This is the stator core of a wind turbine generator, 4,000 a year. It sees at most 53 Hz while charging. Heights are from its middle.

Inside it turns a magnet rotor, 88.5 mm across and 30 mm high, with 12 poles, its magnets skewed by one slot pitch against cogging. The air gap should be 0.5 to 1 mm. Outside, the aluminium lower housing grips the core in a 133.91 mm bore, with retaining compound, from a ledge at -15 mm up to +1 mm. The upper housing slides over the rest with a 134.05 mm bore, which ends at +16 mm, and is centred by the core.

The three-phase winding has 18 coils in one layer, one coil side to a slot. Each coil has 25 turns of four 0.63 mm strands, fed in from the bore. Every slot gets a 0.25 mm liner and a wedge, 1 mm thick and 3.6 wide. Braking puts 30 N m on the core.

Eighteen coils with one side to a slot make 36 slots, three for each pole. The alternating flux calls for thin sheets: 60 of M400-50A, 0.5 mm thick, make the 30 mm stack. That is 240,000 sheets a year, which pays for a progressive die that also interlocks them.

The outside is ground to 134 mm after stacking, because it locates both housings: 0.09 mm tight below, 0.05 mm free above. The aluminium outgrows the steel as both warm, and the grip is gone some 70 K above room temperature. The retaining compound then holds the 30 N m alone, at about 0.07 MPa of shear. A 90 mm bore leaves an air gap of 0.75 mm.

Three parallel-sided 4 mm teeth carry a pole's flux through 12 mm of iron. It then splits two ways into the 5.5 mm yoke, 11 mm in all, so neither chokes the other. Between the teeth, each round-bottomed slot keeps about 67 mm² inside liner and wedge, for 31 mm² of copper (100 × 0.312).

The 2.2 mm slot mouth passes single strands, and the tooth tips overlap the wedge by 0.7 mm a side.

CAD program (FreeCAD, mm):

```python
"""Stator core."""

import math
import FreeCAD as App
import Part
from FreeCAD import Vector

STATOR_D = 134
STATOR_BORE = 90
STACK = 30
SLOTS, TOOTH_W, SLOT_MOUTH, TOOTH_TIP, YOKE = 36, 4, 2.2, 0.8, 5.5
WEDGE_R = STATOR_BORE / 2 + TOOTH_TIP
SLOT_CENTRE = (STATOR_D / 2 - YOKE + TOOTH_W / 2) / (1 + math.sin(math.pi / SLOTS))  # of its round bottom
SLOT_R = STATOR_D / 2 - YOKE - SLOT_CENTRE


def slot_outline(start, inset=0):
    """A round-bottomed slot along +x between parallel teeth, from x = start, set in from the iron."""
    half, centre, radius = math.pi / SLOTS, SLOT_CENTRE, SLOT_R - inset
    narrow = start * math.tan(half) - (TOOTH_W / 2 + inset) / math.cos(half)
    x, y = centre - radius * math.sin(half), radius * math.cos(half)
    sides = Part.makePolygon([Vector(x, y, 0), Vector(start, narrow, 0), Vector(start, -narrow, 0), Vector(x, -y, 0)])
    bottom = Part.Arc(Vector(x, -y, 0), Vector(centre + radius, 0, 0), Vector(x, y, 0)).toShape()
    return Part.Face(Part.Wire(sides.Edges + [bottom]))


stock = 0

base = Vector(0, 0, -STACK / 2)
slot = slot_outline(WEDGE_R).extrude(Vector(0, 0, STACK)).translated(base)
mouth = Part.makeBox(4 * TOOTH_TIP, SLOT_MOUTH, STACK,
                     Vector(STATOR_BORE / 2 - 2 * TOOTH_TIP, -SLOT_MOUTH / 2, -STACK / 2))
opening = slot.fuse(mouth).removeSplitter()

core = Part.makeCylinder(STATOR_D / 2 + stock, STACK, base)
core = core.cut(Part.makeCylinder(STATOR_BORE / 2, STACK, base))
core = core.cut([opening.rotated(Vector(0, 0, 0), Vector(0, 0, 1), i * 360 / SLOTS) for i in range(SLOTS)])

result = core
Part.show(result)
```
